A roughness tester's stylus needs a shoe beside it that slides on the work and follows its waviness, but sinks less than 0.001 mm between peaks 0.5 mm apart. Taking the stylus's tip as datum, the shoe is carried by a 3.4 mm tube whose axis runs 5 mm above and whose end is 3 mm ahead. The stylus comes down through a 1.2 mm hole in the tube and must move freely. The shoe presses on ground steel with up to 0.4 N, many times a day, and has to work inside a 9 mm bore. Make 1,200 a year.

Wear decides the material: tungsten carbide, sintered, wire eroded to outline and polished on the sole.

The shoe is a ring 6 mm long with a foot. The ring is 4.4 mm outside and 3.45 mm inside, which leaves 0.025 mm a side for adhesive on the tube. The whole is 7.2 mm high, so it passes a 9 mm bore. The foot is 2.4 mm wide.

Along the trace the sole has a 40 mm radius. Between peaks 0.5 mm apart it sinks 0.5²/(8 x 40) = 0.0008 mm. Across, the radius is 3 mm, less than the bore's 4.5, so it touches at the middle and not on its edges.

The lowest point is 1.2 mm ahead of the stylus. That keeps the contact 0.6 mm clear of the stylus hole's rim, which could scratch. The 1.2 mm hole goes right through, as wire erosion needs. Rounded ends let the sole ride over steps.

The part in OpenSCAD (millimetres):

```openscad
// Skid.

$fn = 96;

PICKUP_Z = 7;
BOND = 0.05;  // play of bonded seats
NOSE_Z = -2;
NOSE_D = 3.4;
NOSE_X = [-22, 3.5];
SKID_D = 4.4;
SKID_L = 6;
SKID_FOOT = 2.4;
SKID_R = 40;
CROWN_X = -1.2;  // the skid touches just ahead of the stylus, and is crowned across too
CROWN_R = 3;
STYLUS_X = -19;
STYLUS_HOLE = 1.2;

axis = PICKUP_Z + NOSE_Z;
front = NOSE_X[0] - STYLUS_X;
sole = -0.05;

// The skid from the front, about the stylus's tip, before its sole is crowned.
module end_view() {
    fillet = 0.5;
    difference() {
        offset(r = -fillet) offset(delta = fillet) {
            translate([0, axis]) circle(d = SKID_D);
            translate([-SKID_FOOT / 2, -0.2]) square([SKID_FOOT, axis + 0.2]);
        }
        translate([0, axis]) circle(d = NOSE_D + BOND);
    }
}

// The skid from the side, with the two corners of its sole rounded.
module side_view() {
    heel = 1.6;
    rise = 2.6;
    r = 0.8;
    slope = atan2(rise - sole, front + SKID_L - heel);
    hull() {
        translate([front + r, sole + r]) circle(r);
        translate([heel - r * tan(slope / 2), sole + r]) circle(r);
        polygon([[front + SKID_L, rise], [front + SKID_L, 8], [front, 8]]);
    }
}

// The ring segment that crowns the sole, along and across.
module crown() {
    sweep = 16;
    translate([CROWN_X, 0, SKID_R])
        rotate([90, 90 + sweep / 2, 0])
            rotate_extrude(angle = sweep, $fn = 720)
                difference() {
                    translate([SKID_R, 0]) square([2, SKID_FOOT + 1], center = true);
                    translate([SKID_R - CROWN_R, 0]) circle(CROWN_R, $fn = 96);
                }
}

module skid() {
    difference() {
        intersection() {
            rotate([90, 0, 90])
                linear_extrude(2 * SKID_L, center = true) end_view();
            rotate([90, 0, 0])
                linear_extrude(2 * SKID_D, center = true) side_view();
        }
        crown();
        cylinder(d = STYLUS_HOLE, h = 3 * PICKUP_Z, center = true);
    }
}

skid();
```
